Two of these carry the wheels of a brick-built tracked toy, one on each side. Take the centre of the underside as datum, x along the piece. Four studs of a floor plate enter from below at x = ±4 and ±12 mm; a tower foot with two 4.8 mm square sockets presses on top at x = ±4, z = 9.6. Cross axles 4.75 mm across turn dry at x = ±24, z = 5.8, at up to 155 rpm, and one has a head 5.9 mm across and 0.7 mm thick that must sink into the inner face. A motor and a wheel leave 8.3 mm between them for the width. When a child leans on the toy, each wheel brings 12.5 N, acting 11.2 mm outside the mid-plane. It should also serve other builds on the 8 mm grid, with 4.88 mm studs and 4.9 mm pin holes. We need 60,000 a year.

Axles 48 mm apart with material beyond them give a brick of eight studs, 63.8 x 7.8 x 9.6 mm. Seven 4.9 mm holes run through it between the studs; the end ones are the axle bearings and the others take pins. Each is counterbored 6.2 x 0.8 mm at both faces, which hides the axle's head.

The overhung wheel levers on the 6.2 mm of bearing left. Its two halves push back at their middles, 3.1 mm apart: 12.5 x 12.75 / 3.1 = 51 N on the outer half. Under the tip of one 1.8 mm rib, over that half of the length, that is 51 / (1.8 x 3.1) = 9 MPa, which ABS, yielding at about 40 MPa, bears.

It is injection moulded, with side cores for the holes. Between their 6.8 mm barrels the body is cored out to keep the walls even. That leaves steel only a little over 1 mm thick between barrels, the delicate spot of the tool. The 4.8 mm wide underside grips studs between walls and pegs.

The part in FreeCAD (millimetres):

```python
"""Rail."""

import math
import FreeCAD as App
import Part
from FreeCAD import Vector

PITCH = 8
GAP = 0.2  # every outline is this much under the grid
WIDE = PITCH - GAP
PLATE = 3.2
BRICK = 3 * PLATE
STUD_D, STUD_H, STUD_BORE, STUD_EDGE = 4.88, 1.7, 3.0, 0.15
SOCKET = 4.8  # flat walls, tubes and pegs touch a stud along lines: about 4 N a stud
SEAT = 2.1  # depth of the gripping faces, which have no draft
ROOF = PLATE - SEAT
PEG_D = PITCH - SOCKET
HOLE_D, HOLE_Z = 4.9, 5.8  # pin hole, and its height in a brick
RECESS_D, RECESS = 6.2, 0.8  # counterbore at both ends of a pin hole
BARREL_D = 6.8  # wall round a pin hole inside a brick
DRAFT = 0.6


def row(count):
    return [(k - (count - 1) / 2) * PITCH for k in range(count)]


def rectangle(length, width, z):
    x, y = length / 2, width / 2
    return Part.makePolygon([Vector(-x, -y, z), Vector(x, -y, z), Vector(x, y, z), Vector(-x, y, z), Vector(-x, -y, z)])


def drafted_block(length, width, height, z=0):
    inset = 2 * height * math.tan(math.radians(DRAFT))
    bottom = rectangle(length, width, z)
    top = rectangle(length - inset, width - inset, z + height)
    return Part.makeLoft([bottom, top], True, True)


def stud(bore):
    knob = Part.makeCylinder(STUD_D / 2, STUD_H)
    rim = [e for e in knob.Edges if abs(e.CenterOfMass.z - STUD_H) < 1e-6]
    knob = knob.makeChamfer(STUD_EDGE, rim)
    return knob.cut(Part.makeCylinder(bore / 2, STUD_H))


def pin_hole():
    """The room of a pin hole with its two counterbores, along z through a piece one stud thick."""
    flare = 2 * RECESS * math.tan(math.radians(DRAFT))
    recess = Part.makeCone(RECESS_D / 2, RECESS_D / 2 + flare, 2 * RECESS, Vector(0, 0, WIDE / 2 - RECESS))
    bore = Part.makeCylinder(HOLE_D / 2, WIDE, Vector(0, 0, -WIDE / 2))
    return bore.multiFuse([recess, recess.mirror(Vector(0, 0, 0), Vector(0, 0, 1))]).removeSplitter()


def underside(along):
    """The room under a plate: walls and pegs grip the studs."""
    length = (along - 1) * PITCH + SOCKET
    room = Part.makeBox(length, SOCKET, SEAT, Vector(-length / 2, -SOCKET / 2, 0))
    return room.cut([Part.makeCylinder(PEG_D / 2, SEAT, Vector(x, 0, 0)) for x in row(along - 1)])


def barrel():
    r = BARREL_D / 2
    y = -WIDE
    left, right = Vector(-r, y, HOLE_Z), Vector(r, y, HOLE_Z)
    arc = Part.Arc(left, Vector(0, y, HOLE_Z - r), right).toShape()
    sides = Part.makePolygon([right, Vector(r + 0.05, y, BRICK), Vector(-r - 0.05, y, BRICK), left])
    return Part.Face(Part.Wire([arc] + sides.Edges)).extrude(Vector(0, 2 * WIDE, 0))


studs = 8
holes = row(7)

brick = drafted_block(studs * PITCH - GAP, WIDE, BRICK)
brick = brick.cut(underside(studs))

# cored out between the barrels of the holes
core = drafted_block((studs - 1) * PITCH + SOCKET, SOCKET, BRICK - ROOF - SEAT, SEAT)
core = core.cut([barrel().translated(Vector(x, 0, 0)) for x in holes])
core = core.cut([Part.makeCylinder(PEG_D / 2, PLATE - SEAT, Vector(x, 0, SEAT)) for x in holes])
brick = brick.cut(core)

brick = brick.multiFuse([stud(STUD_BORE).translated(Vector(x, 0, BRICK)) for x in row(studs)])

cross_hole = pin_hole().rotated(Vector(0, 0, 0), Vector(1, 0, 0), 90)
brick = brick.cut([cross_hole.translated(Vector(x, 0, HOLE_Z)) for x in holes])

result = brick.removeSplitter()
Part.show(result)
```
